Each wheel of a small field robot turns on two ball bearings, side by side on a stub axle. This part keeps their inner rings apart.

- Stub axle: 10 mm diameter.
- Bearings: 10 x 22 x 6 mm, sealed. Their inner rings are 13.8 mm across at the shoulder, and the seals start just outside.
- The outer rings are held 8 mm apart in the steering knuckle.
- The M10 wheel nut clamps both inner rings and this part against a shoulder of the axle.
- It turns with the wheel, in a closed space, and must slide on by hand.
- Four a year.

The wheel nut's whole clamping force passes through this ring, so it should be as thick as the bearings allow, and hard enough not to be bruised by their rings. I turn it from stainless 303 bar, which also needs no plating that could spoil its length.

The bore is 10.1 mm, an easy slide on the 10 mm axle. The outside is 13.5 mm, just under the rings' 13.8 mm shoulder, so it cannot rub on the seals. Small 0.2 mm chamfers on the outer edges leave about 55 mm² of each end face to carry the clamp.

Length matters most. At 8 mm it equals the distance between the outer rings, so that tightening the nut does not load the balls sideways. Both ends must be square to the bore.

CAD program (build123d, mm):

```python
"""Hub spacer."""

from build123d import *

LEAD_IN = 0.4
TIGHT = 0.01
SEAL = (10, 22, 4)
SHAFT_D = 8
PINION_SPACER, PINION_SLEEVE = 8, 5
HUB_SPACER = 8


def half_section(points):
    """The (r, z) points as a sketch to revolve about Z."""
    with BuildSketch(Plane.XZ) as section:
        Polygon(*points, align=None)
    return section.sketch


def steps(*lengths, lead=LEAD_IN):
    """The outside of a stepped shaft from (d, from z, to z), with both ends chamfered."""
    points = [(d / 2, z) for d, z0, z1 in lengths for z in (z0, z1)]
    (r0, z0), (r1, z1) = points[0], points[-1]
    return [(r0 - lead, z0), (r0, z0 + lead), *points[1:-1], (r1, z1 - lead), (r1 - lead, z1)]


def solid_of(outside, bore=0.0):
    return half_section([(bore / 2, outside[0][1]), *outside, (bore / 2, outside[-1][1])])


RINGS = {  # outside, bore, length
    "Hub spacer": (13.5, 10.1, HUB_SPACER),
    "Knuckle spacer": (21.9, 19, HUB_SPACER),
    "Pinion spacer": (12, 8.1, PINION_SPACER),
    "Pinion sleeve": (SEAL[0], SHAFT_D - TIGHT, PINION_SLEEVE),
}


def spacer(outside, bore, length):
    with BuildPart() as piece:
        revolve(solid_of(steps((outside, 0, length), lead=0.2), bore), Axis.Z)
    return piece.part


result = spacer(*RINGS['Hub spacer'])
```
